Above the battery of a small teaching rover, a controller board of 50 g needs a platform. It stands on two M3 posts, 4.7 mm across flats and 55 mm apart, and nothing may support it further forward, because the battery slides in there; it may reach 85 mm ahead of the posts' line and 10 mm behind it, and be 80 mm wide. Boards differ, so any two M3 holes 10 to 50 mm apart must find a place, and a careless user may put the whole 170 g load on it. The rover is used indoors by pupils, who touch its edges, and 10,000 platforms are needed a year.

The platform is a cantilever, but a lightly loaded one. With 1.7 N at its middle, 33 mm from the posts, and about 10 mm of sheet working at each post, 1 mm aluminium sees under 20 MPa. Thicker sheet would only add weight. A push of about 8 N on the front edge would bend it for good, which I accept.

It measures 70 × 80 mm, with 5 mm corners for the pupils' hands. A cross slot of 60 × 3.2 mm near the rear edge takes the posts. An equal one at the front holds any two M3 screws up to 57 mm apart. Between them run seven slots, 50 mm long at 10 mm pitch, with 6.8 mm of sheet left between neighbours.

Front and rear are alike, so it cannot be fitted the wrong way round. Slots and outline are cut in one stroke of a compound die, then the piece is tumbled and anodised.

The part in CadQuery (millimetres):

```python
"""Upper deck.

The origin is the middle of its underside; the front points to -y, and the posts' line lies at y = 35.5.
"""

import cadquery as cq

PUNCH_R = 0.4  # corners of the slots
M3_CLEAR = 3.2
CROSS_SLOT_L = 60
SLOT_W = M3_CLEAR  # square to each slot: all of them pass an M3 screw (ISO 273, fine)
DECK_W, DECK_L, DECK_T, DECK_R = 70, 80, 1, 5
DECK_SLOTS, DECK_SLOT_PITCH, DECK_SLOT_L = 7, 10, 50
DECK_CROSS_Y = 35.5

long_slots = (
    cq.Workplane("XY")
    .rarray(DECK_SLOT_PITCH, 1, DECK_SLOTS, 1)
    .rect(SLOT_W, DECK_SLOT_L)
    .extrude(DECK_T)
    .edges("|Z")
    .fillet(PUNCH_R)
)
cross_slots = (
    cq.Workplane("XY")
    .pushPoints([(0, -DECK_CROSS_Y), (0, DECK_CROSS_Y)])
    .rect(CROSS_SLOT_L, M3_CLEAR)
    .extrude(DECK_T)
    .edges("|Z")
    .fillet(PUNCH_R)
)

deck = (
    cq.Workplane("XY")
    .rect(DECK_W, DECK_L)
    .extrude(DECK_T)
    .edges("|Z")
    .fillet(DECK_R)
    .cut(long_slots)
    .cut(cross_slots)
)

result = deck
```
